- Holds an exchangeable solenoid coil on its tube. It is tightened by hand to about 4 N·m, and a spanner must be able to free it when stuck.
- Datum: the coil's flat outer face; distances run outward.
- The tube is 20 mm in diameter, with an 18.4 mm relief groove from 6 to 8 mm, an M20 × 1 thread from 8 to 14.5 mm, then a 16 mm stub to 21.5 mm.
- A hand-override pin sits in the middle of the stub. It must stay reachable with a thin rod, and the stub's end should be shielded from knocks.
- The coil's bore is 20.2 mm. Water must not enter between coil and tube (IP65); a 20 × 1.5 mm O-ring is available for this joint.
- Room: 34 mm beyond the coil, and under 48 mm in diameter.
- Outdoor air, oil splashes and a hot coil.
- Quantity: 40,000 a year.

Hand-tightening to 4 N·m clamps with about 4 / (0.2 × 0.020) = 1,000 N. Over roughly 5.8 mm of full thread, half of it solid at the shear line, that is 1,000 / (π × 20 × 5.8 × 0.5) = 5.5 MPa. Glass-filled nylon bears this, doesn't rust and withstands oil. It is injection moulded, with a core that unscrews from the thread.

Eight flutes in a 32 mm grip serve the hand, and a 22 mm hexagon at the end takes a spanner. The 33 mm flange spreads the clamping force on the coil.

A 45° cone at the mouth, 2.1 mm deep, presses the O-ring on tube and coil together, so one ring closes the joint. The inner thread runs 1 mm past the tube's, and the nut therefore clamps the coil before it can bottom.

The nut is 22 mm long, ending 0.5 mm beyond the stub, and open at 16.4 mm for the override. Eight blind holes, 12 mm deep, thin the lobes between the flutes, which would otherwise sink as they cool.

The part in CadQuery (millimetres):

```python
"""Coil nut."""

from math import cos, radians, tan
import cadquery as cq

DRAFT = 0.5
SLOPE = tan(radians(DRAFT))
TUBE_D = 20
END_STUB_D = 16
NUT_D, NUT_GRIP_L, NUT_L, NUT_AF, NUT_FLANGE_D, NUT_FLANGE_T = 32, 17, 22, 22, 33, 2.5
FLUTES, FLUTE_R, FLUTE_DEPTH = 8, 4, 2
LOBE_CORE_R, LOBE_CORE_D, LOBE_CORE_L = 13.8, 2.2, 12
NUT_THREAD, NUT_CLEAR = (7, 15.5), 0.4
NUT_SEAT = 2.1

cone = cq.Solid.makeCone

flute = cone(FLUTE_R, FLUTE_R + NUT_GRIP_L * SLOPE, NUT_GRIP_L)
flutes = (
    cq.Workplane("XY", origin=(0, 0, NUT_FLANGE_T))
    .polarArray(NUT_D / 2 + FLUTE_R - FLUTE_DEPTH, 0, 360, FLUTES)
    .eachpoint(lambda loc: flute.moved(loc), True)
)
hexagon = (
    cq.Workplane("XY", origin=(0, 0, NUT_GRIP_L))
    .polygon(6, NUT_AF / cos(radians(30)))
    .extrude(NUT_L - NUT_GRIP_L, taper=DRAFT)
)
lobe_core = cone(LOBE_CORE_D / 2, LOBE_CORE_D / 2 - LOBE_CORE_L * SLOPE, LOBE_CORE_L)
lobe_cores = (
    cq.Workplane("XY")
    .polarArray(LOBE_CORE_R, 180 / FLUTES, 360, FLUTES)
    .eachpoint(lambda loc: lobe_core.moved(loc), True)
)

nut = (
    cq.Workplane(obj=cone(NUT_FLANGE_D / 2, NUT_FLANGE_D / 2 - 0.1, NUT_FLANGE_T))
    .union(cq.Workplane(obj=cone(NUT_D / 2 + NUT_GRIP_L * SLOPE, NUT_D / 2, NUT_GRIP_L)))
    .cut(flutes)
    .union(hexagon)
    .cut(lobe_cores)
    .cut(cq.Workplane(obj=cone(TUBE_D / 2 + NUT_SEAT, TUBE_D / 2, NUT_SEAT)))
    .cut(cq.Workplane("XY").circle(TUBE_D / 2).extrude(NUT_THREAD[1]))
)
for d, top in ((TUBE_D, NUT_THREAD[0]), (END_STUB_D, NUT_L)):
    bore = cone((d + NUT_CLEAR) / 2 + top * SLOPE, (d + NUT_CLEAR) / 2, top)
    nut = nut.cut(cq.Workplane(obj=bore))

result = nut
```
